- Holds a crawler's recoil springs compressed at 147 kN and ties them to the track tensioner's cylinder.
- Datum: the rear face of the springs' seat, x forward.
- Seat: 37 mm bore, front face at x 55. An M36 × 3 lock nut, 36 mm high, bears on its rear face.
- Springs: 78 mm clear inside.
- A centring ring and a guide plate, both with 37 mm bores, fill x 575 to 625.
- Cylinder: starts at x 625, with an M36 × 3 thread 39 mm deep in a hole 57 mm deep. An 8 mm cross pin sits 44 mm in, 14.2 mm off the axis.
- In a shock everything but seat and springs moves back, and must stop after 50 mm.
- A frame plate stands at x −188.
- Neither end may unscrew. 200 a year.

The springs pull 147 kN through an M36 × 3 thread with 865 mm² of stress area: 170 MPa, which tempered 42CrMo4 carries easily.

I start from hexagon bar, 50 mm across flats, and turn down only the ends. The middle 470 mm stays as bought and gives a spanner its grip. Its rear shoulder stands 50 mm in front of the seat, so it is also the recoil stop. Its front shoulder clamps ring and guide plate to the cylinder. Across corners it measures 58 mm, 10 mm clear of the springs.

The front end has a plain 28 mm nose with a groove 20 mm in diameter. The cylinder's pin lies in it, so the rod cannot screw out. The groove is round, so the thread may stop at any angle.

At the tail a 14 mm hexagon socket holds the rod while the nut is turned. That is done only in a press that holds the seat: backed off by 50 mm the nut leaves the thread, and the springs, at 1.09 kN/mm, still push with 92 kN and would shoot seat and nut off. An 8 mm hole takes a pin 1 mm behind the nut.

The model, in build123d:

```python
"""Tie rod. Its z runs forward from the tail's end, which lies at x -72. Sizes named _X count from the sprocket's axis, 535 behind the datum."""

from build123d import *

LEAD = 1  # lead-in chamfer of bores and shaft ends
SPRING_PIN_D = 8
RECOIL = 50
SPRING_L = 570
SEAT_T = 20
SEAT_SPIGOT = 25
SEAT_PILOT = 10
BULKHEAD_X = 515
BULKHEAD_T = 30
THICK_PLATE = 25
SPRING_X = BULKHEAD_X + BULKHEAD_T + SEAT_T
GUIDE_X = SPRING_X + SPRING_L
CYLINDER_X = GUIDE_X + THICK_PLATE
TIE_AF = 50
TIE_THREAD_D = 36
TIE_ENGAGED = 36
TIE_NUT_H = 36
TIE_END_D, TIE_NOSE, TIE_TAIL, TIE_SPARE = 28, 18, 22, 14  # both ends are plain; so much thread stands out behind the nut
TIE_SOCKET_AF, TIE_SOCKET, TIE_PILOT_D, TIE_PILOT = 14, 16, 14.5, 19
TIE_GROOVE_D = 20
TIE_GROOVE_W = 8.5
TIE_LOCK_Z = 44
NUT_PIN_GAP = 1
TIE_NUT_X = SPRING_X - SEAT_T - SEAT_PILOT
TIE_X = TIE_NUT_X - TIE_NUT_H - TIE_SPARE - TIE_TAIL
NUT_PIN_Z = TIE_TAIL + TIE_SPARE - NUT_PIN_GAP - SPRING_PIN_D / 2
TIE_STEPS = (SPRING_X + SEAT_SPIGOT + RECOIL - TIE_X, GUIDE_X - THICK_PLATE - TIE_X, CYLINDER_X + TIE_ENGAGED + TIE_NOSE - TIE_X)


def outline(points, corner=0, plane=Plane.XY):
    with BuildSketch(plane) as sketch:
        Polygon(*points, align=None)
        if corner:
            fillet(sketch.vertices(), corner)
    return sketch.sketch


def turned(profile):
    """The body that a profile of (radius, z) sweeps about Z."""
    with BuildPart() as body:
        revolve(outline(profile, plane=Plane.XZ), Axis.Z)
    return body.part


def ring(bore, outside, z0, z1):
    return turned([(bore / 2, z0), (outside / 2, z0), (outside / 2, z1), (bore / 2, z1)])


def rod(d, at, along, length):
    return Solid.make_cylinder(d / 2, length, Plane(at, z_dir=along))


def hexagon(across, z0, z1):
    with BuildPart() as prism:
        with BuildSketch(Plane.XY.offset(z0)):
            RegularPolygon(across / 2, 6, major_radius=False)
        extrude(amount=z1 - z0)
    return prism.part


TIE_GROOVE_Z = CYLINDER_X + TIE_LOCK_Z - TIE_X

# Its middle stays hexagon bar, whose rear shoulder ends the recoil. The front one clamps centring ring and guide plate to the
# cylinder, on bare faces, with 900 N m; then a pin through the cylinder lies in the nose's groove, wherever the thread has stopped,
# so that it cannot screw out. A key in the tail's socket holds it against the lock nut, and a second pin stands behind that
(rear, front, end), r, plain = TIE_STEPS, TIE_THREAD_D / 2, TIE_END_D / 2
with BuildPart() as tie:
    add(turned([(0, 0), (plain - LEAD, 0), (plain, LEAD), (plain, TIE_TAIL), (r - 2, TIE_TAIL), (r, TIE_TAIL + 2),
                (r, end - TIE_NOSE - 2), (r - 2, end - TIE_NOSE), (plain, end - TIE_NOSE), (plain, end - LEAD), (plain - LEAD, end), (0, end)]))
    add(hexagon(TIE_AF, rear, front))
    add(ring(TIE_GROOVE_D, TIE_THREAD_D, TIE_GROOVE_Z - TIE_GROOVE_W / 2, TIE_GROOVE_Z + TIE_GROOVE_W / 2), mode=Mode.SUBTRACT)
    add([ring(0, TIE_PILOT_D, 0, TIE_PILOT), hexagon(TIE_SOCKET_AF, 0, TIE_SOCKET)], mode=Mode.SUBTRACT)
    add(rod(SPRING_PIN_D, (-TIE_AF, 0, NUT_PIN_Z), (1, 0, 0), 2 * TIE_AF), mode=Mode.SUBTRACT)

result = tie.part
```
